A control case rides on a waist belt in a soft sleeve, made of an upper and a lower half. This is the upper half.

Datum: the middle of the sleeve's back, on the belt; x to the wearer's right, y up, z away from the belt.
- The case fills x ±96.7, y −80.8 to 73.8 and z 4.5 to 71.3 mm. It slides in from the right with its controls fitted. Its girth over them is 437 mm.
- A stop button, 30 mm across, stands out of the case's front at (−72, 44.5). It must be reachable at once.
- The lower half is 165 mm high with this one, and 73 mm deep. Its edges lie at y = −10.2 in front and y = −1 behind. All other controls on the front lie below y = −35.
- Worn daily, indoors.
- Quantity: 100 a year.

The half sleeve must let a case with raised controls slide through, and then hold it. I cut it flat from 1.5 mm fabric and fold it round the top with 10 mm corners, so it needs no seam along its upper edges.

With the lower half it closes to 162 × 70 mm inside, a girth of about 449 mm. That is 12 mm more than the case over its controls, enough to slide it in without letting it swing. The length of 194 mm covers the case with 0.3 mm at each end.

One round window of 31 mm frees the stop button, with 0.5 mm round it. The front edge comes down to y = −9.8. The seam there keeps about 25 mm from the lower controls and nearly 40 mm from this window, so no stitch runs into a cut edge.

The model, in CadQuery:

```python
"""Pouch."""

import cadquery as cq

SEAM = 0.4
CLOTH_T = 1.5
POUCH_L, POUCH_H, POUCH_D, POUCH_ROLL = 194, 165, 73, 10  # inside, its girth is 12 more than the case's over the knob and the buttons
POUCH_SEAM = -10
CASE = (193.4, 154.6, 66.8)
STOP_AT = (-72, 48)
STOP_D = 30

POUCH_X, POUCH_Y = POUCH_L / 2, POUCH_H / 2
CASE_Y = (CASE[1] - POUCH_H) / 2 + CLOTH_T + 0.2
side = 1

seam_y = POUCH_SEAM + side * SEAM / 2
roll_y = POUCH_Y - POUCH_ROLL
inner_y = POUCH_Y - CLOTH_T

pouch = (
    cq.Workplane("YZ")
    .moveTo(seam_y, POUCH_D)
    .lineTo(roll_y, POUCH_D)
    .tangentArcPoint((POUCH_Y, POUCH_D - POUCH_ROLL), relative=False)
    .lineTo(POUCH_Y, POUCH_ROLL)
    .tangentArcPoint((roll_y, 0), relative=False)
    .lineTo(side, 0)
    .lineTo(side, CLOTH_T)
    .lineTo(roll_y, CLOTH_T)
    .tangentArcPoint((inner_y, POUCH_ROLL), relative=False)
    .lineTo(inner_y, POUCH_D - POUCH_ROLL)
    .tangentArcPoint((roll_y, POUCH_D - CLOTH_T), relative=False)
    .lineTo(seam_y, POUCH_D - CLOTH_T)
    .close()
    .extrude(POUCH_X, both=True)
)

stop_window = (
    cq.Workplane("XY", origin=(0, CASE_Y, POUCH_D))
    .moveTo(*STOP_AT)
    .circle(STOP_D / 2 + 0.5)
    .extrude(-2 * CLOTH_T)
)

result = pouch.cut(stop_window)
```
